This pulley turns the outer of three coaxial shafts in a robot's forearm. A bearing for the middle shaft also has to find its place inside it.

Datum: the rear face of the forearm's shaft bearing. Distances run rearward.
- That bearing's inner ring: 25 mm bore, 32 mm across; it turns with the pulley
- Outer shaft: 25 mm tube, ending at 17 mm; no cross holes allowed, as oil could pass through them
- Middle shaft's bearing: 24 mm across, between 18 and 23 mm, shifting ±0.3 mm with tolerances; it must not be loaded endways, nor its outer ring creep
- Next pulley: begins at 25.5 mm; its 17.5 mm collar reaches in to the middle shaft's bearing
- Forearm's bore for the shaft bearing: 47 mm across, reaching back to 2 mm; the pulley passes through it from the front, already on its shaft
- Belt: HTD 5M, 9 mm wide, middle at 18 mm; 1:1 with a 24-tooth pulley, which has a flange at the belt's rear edge
- 2.3 N·m peak, reversing, at about 4600 rpm
- 600 a year

With no cross holes in the tube, the pulley has to grip by friction. I give it a 44 mm clamp hub with two slits and one M4 screw. I estimate that it holds about 6 N·m against the 2.3 N·m peak, still to be tested.

The blank is turned from 6061-T6 and toothed on the mill. Twenty-four teeth give 37.1 mm over the tips. The larger hub beside them also guides the belt's front edge, and the other pulley's flange guides the rear one, so no separate flange is needed.

Under the teeth is the bearing's seat, 24.02 mm wide and 6.5 mm long for a 5 mm ring. That leaves 1 mm of seat behind the ring and 0.5 mm ahead of it, more than the ±0.3 mm asked. An O-ring groove round the middle of the loose ring keeps it from creeping, and leaves about 3 mm of metal under the tooth grooves.

At the front, a 31 mm collar touches only the inner ring of the shaft bearing. The 25 mm bore is 17.5 mm deep, 0.5 mm more than the length of tube inside it: in a bore of just 17 mm, a slightly long tube would hold the collar off. The whole pulley is 24 mm long.

CAD program (CadQuery, mm):

```python
"""A4 tube pulley. z = 0 is its rear end, 24 mm behind the shaft bearing's rear face, and z rises forward to that face."""

import math
import cadquery as cq

SLIP = 0.02
CLEAR = 4.5  # M4
SLIT, CROSS_SLIT = 2.5, 1  # of a clamp hub
CORD_GROOVE = (1.2, 2)
HEAD = 7  # ISO 4762, M4: across
BEARING_D, BEARING_WIDTH = 24, 5  # 6802, ISO 15
BELT_PITCH = 5
BELT_LINE = 0.57
GROOVE = 3.2
GROOVE_DEPTH = 2.2
TOOTH_TIP = 0.5
REAR_TEETH = 24
OUTER_TUBE = 25
PULLEY_FACE = 11
SHAFT_PULLEY = 24
FLOAT = 1
TUBE_ROOM = 0.5  # from the tube's end to the step in the bore, so that a long tube can't hold the collar off its bearing
CHAMFER = 0.3

# It is clamped on its tube, and its collar touches only the inner ring of the bearing ahead of it.
r = round(REAR_TEETH * BELT_PITCH / math.pi - 2 * BELT_LINE, 1) / 2
bore = OUTER_TUBE / 2
collar = 31 / 2
hub_r = bore + 19 / 2
hub_end = SHAFT_PULLEY - 1
hub_start = hub_end - 9.5
seat_r = (BEARING_D + SLIP) / 2
seat_depth = BEARING_WIDTH + 2 * FLOAT - TUBE_ROOM

# for an O-ring: its root, and its middle
cord_root = BEARING_D / 2 + CORD_GROOVE[0]
cord_z = FLOAT + BEARING_WIDTH / 2
half = CORD_GROOVE[1] / 2

profile = [
    (r - CHAMFER, 0),
    (r, CHAMFER),
    (r, PULLEY_FACE),
    (hub_r, PULLEY_FACE),
    (hub_r, hub_end),
    (collar, hub_end),
    (collar, SHAFT_PULLEY - CHAMFER),
    (collar - CHAMFER, SHAFT_PULLEY),
    (bore + CHAMFER, SHAFT_PULLEY),
    (bore, SHAFT_PULLEY - CHAMFER),
    (bore, seat_depth),
    (seat_r, seat_depth),
    (seat_r, cord_z + half),
    (cord_root, cord_z + half),
    (cord_root, cord_z - half),
    (seat_r, cord_z - half),
    (seat_r, CHAMFER),
    (seat_r + CHAMFER, 0),
]
pulley = cq.Workplane("XZ").polyline(profile).close().revolve(360, (0, 0, 0), (0, 1, 0))

# belt grooves, with a round root and rounded tooth tips
flank = GROOVE / 2
mouth = flank + TOOTH_TIP
tip = TOOTH_TIP * math.sqrt(0.5)
root = r - GROOVE_DEPTH
groove = (
    cq.Workplane("XY")
    .moveTo(r + 1, mouth)
    .lineTo(r, mouth)
    .threePointArc((r - TOOTH_TIP + tip, mouth - tip), (r - TOOTH_TIP, flank))
    .lineTo(root + flank, flank)
    .threePointArc((root, 0), (root + flank, -flank))
    .lineTo(r - TOOTH_TIP, -flank)
    .threePointArc((r - TOOTH_TIP + tip, tip - mouth), (r, -mouth))
    .lineTo(r + 1, -mouth)
    .close()
    .extrude(PULLEY_FACE)
    .val()
)
grooves = (
    cq.Workplane("XY")
    .polarArray(0, 0, 360, REAR_TEETH)
    .eachpoint(lambda loc: groove.moved(loc))
)
pulley = pulley.cut(grooves)

# Two slits free the jaws of a clamp hub, and a screw across the first draws them shut.
screw, offset, seat = 4, bore + 4, 6  # the screw lies offset from the axis, the head seated that far from the slit
wide = HEAD + 0.5
chord = math.sqrt(hub_r**2 - (offset - wide / 2) ** 2)
hub_screw = cq.Workplane("XZ", origin=(offset, -seat, (hub_start + hub_end) / 2))

# clamp screw's seat
screw_seat = (
    hub_screw.center(4, 0)
    .rect(wide + 8, wide)
    .extrude(chord - seat + 0.5)
    .edges("|Y")
    .fillet(wide / 2 - 0.1)
)
# clamp screw's hole
screw_hole = hub_screw.circle(CLEAR / 2).extrude(-seat)
# clamp screw
screw_thread = hub_screw.circle(screw / 2).extrude(-round(seat + chord + 1))

# slit
slit_start, slit_bottom = bore - 2, hub_start - CROSS_SLIT / 4
slit = cq.Workplane("XY").box(
    hub_r + 2 - slit_start, SLIT, SHAFT_PULLEY - slit_bottom, centered=(False, True, False)
).translate((slit_start, 0, slit_bottom))

# cross slit
cross_start = -OUTER_TUBE / 4
cross_slit = cq.Workplane("XY").box(
    hub_r + 1 - cross_start, 2 * (hub_r + 1), CROSS_SLIT, centered=(False, True, False)
).translate((cross_start, 0, hub_start - CROSS_SLIT))

result = (
    pulley.cut(screw_seat)
    .cut(screw_hole)
    .cut(screw_thread)
    .cut(slit)
    .cut(cross_slit)
)
```
